- Shows a motor's type, ratings, lead colours and serial number for its whole life.
- It goes on the flat top of a painted aluminium body. Distances are from the motor's mounting face: the flat is free from 15 to 126 mm, where a machined edge begins, and is 78 mm wide.
- The surface reaches about 110 °C, and is wiped with oily rags and cleaners.
- A fitter must be able to read it from half a metre.
- No holes may be made in the body, which is sealed.
- 10,000 a year.

A riveted metal plate would need holes in a sealed body, so this is a self-adhesive label. Polyester film stands the heat and the oil, where paper would not. The adhesive has to be a grade for 110 °C.

It measures 50 × 30 mm. That gives room for about eight lines of 2.5 mm letters, legible from half a metre, and fits well within the 78 mm flat, so it needn't be placed exactly.

The film is 0.15 mm thick, stiff enough to lay down without creases. The corners are rounded to 1 mm, because a sharp corner is the first thing that a rag lifts. A steel-rule die cuts the outline.

The part in CadQuery (millimetres):

```python
"""Nameplate."""

import cadquery as cq

FILM = 0.15
PLATE_W = 50
PLATE_L = 30

plate = cq.Workplane("XY").rect(PLATE_W, PLATE_L).extrude(FILM).edges("|Z").fillet(1)

result = plate
```
